Oil has to pass from two felt rings to a cone that spins at 60,000 rpm and drives it up into a bearing. Design the piece between them. The felts are 31.6 outside with a 16 mm hole, and sit in a cup of 31 mm bore; your piece lies flat between them, with its underside 5 mm above the cup's floor. At that height the cone is 8.6 mm across, and it widens to 9.1 mm over the next 2 mm. The feed must be slight but steady for about two years, so contact has to be gentle, must continue as the tips wear, and should not push the cone to one side. Surplus oil drains back down past the cone and needs open space there. One goes in each pump: 2,000 a year.

The wick is felt as well, 2 mm thick, so oil passes into it from both rings by contact alone. A steel-rule die cuts the whole outline in one stroke.

Its ring matches its neighbours, 31.6 outside and 16 inside, and is gripped in the cup with them. From the hole, three fingers reach inward. Three at equal angles balance their push on the cone, and leave wide gaps for the oil that drains back. Each is 3 mm wide, about the least that felt cuts cleanly.

The tips end 3.9 mm from the axis, where the cone's radius is 4.3. They are therefore bent and pressed by 0.4 mm, which keeps them touching as they wear. The free length of about 4 mm makes that pressure light.

CAD program (OpenSCAD, mm):

```openscad
// Wick, drawn with its underside at z = 0, which is 5 above the cup's floor.
// The heights named _Z are measured from the underside of the pump's feet.

$fn = 96;

SUPPORT_Z = 26;
FLOAT = 0.15;
BEARING = [4, 5.75, 9.5, 6];  // 698: bore, inner ring, outside radii, width
BEARING_Z = SUPPORT_Z + FLOAT;
CONE_R = [4.2, BEARING[1]];
CONE_Z = 12;
CUP_BORE_R = 15.5;
CUP_FLOOR_Z = 8;
FELT_T = 6;
FELT_SQUEEZE = 1;
FELT_BORE_R = 8;
WICK_T = 2;
FINGER_W = 3;

WICK_Z = CUP_FLOOR_Z + FELT_T - FELT_SQUEEZE;
FELT_R = CUP_BORE_R + 0.3;  // the felts grip in the cup, and come out with it
FINGER_R = CONE_R[0] + (CONE_R[1] - CONE_R[0]) * (WICK_Z - CONE_Z) / (BEARING_Z - CONE_Z) - 0.4;  // the fingers press on the cone

module make_ring(r0, r1, h) {
    linear_extrude(h)
        difference() {
            circle(r1);
            circle(r0);
        }
}

module wick() {
    union() {
        make_ring(FELT_BORE_R, FELT_R, WICK_T);
        for (a = [0, 120, 240])
            rotate([0, 0, a])
                translate([FINGER_R, -FINGER_W / 2, 0])
                    cube([FELT_BORE_R - FINGER_R + 1, FINGER_W, WICK_T]);
    }
}

wick();
```
